The silencer of a small petrol engine needs a partition between its lower and upper chambers. An inlet pipe, 32 mm outside and 28 mm inside, stands on the silencer's axis and ends against the partition's underside, so the gas leaves it through side holes into the lower chamber and then has to get past this piece; the shell, 105 mm in bore, is pushed over it afterwards. It is hot and shaken all day, it must not choke the engine more than the pipe does, and 12 are needed a year.

The pipe's bore has an area of 616 mm², so the openings here should add up to the same. Eight holes of 10 mm give 628 mm². Many small holes break up the pulses better than one large one.

They lie on a radius of 35 mm, well outside the 32 mm pipe. The middle stays solid, because it closes the pipe's end and turns the gas out through the side holes.

The disc is 104 mm in diameter, which leaves 0.5 mm all round in the shell. The shell then slides over it easily, and the disc can grow with heat without jamming. It is welded to the pipe only.

I laser-cut it from 3 mm S235. It stays inside the silencer, out of reach of hands, so the edges need no further work.

CAD program (CadQuery, mm):

```python
"""Silencer baffle."""

import cadquery as cq

SILENCER_D = 108
SILENCER_WALL = 1.5
CAP_T = 3
BAFFLE_HOLES = 8
BAFFLE_HOLE = 10

BAFFLE_D = SILENCER_D - 2 * SILENCER_WALL - 1

result = (
    cq.Workplane("XY")
    .circle(BAFFLE_D / 2)
    .polarArray(BAFFLE_D / 3, 0, 360, BAFFLE_HOLES)
    .circle(BAFFLE_HOLE / 2)
    .extrude(CAP_T)
)
```
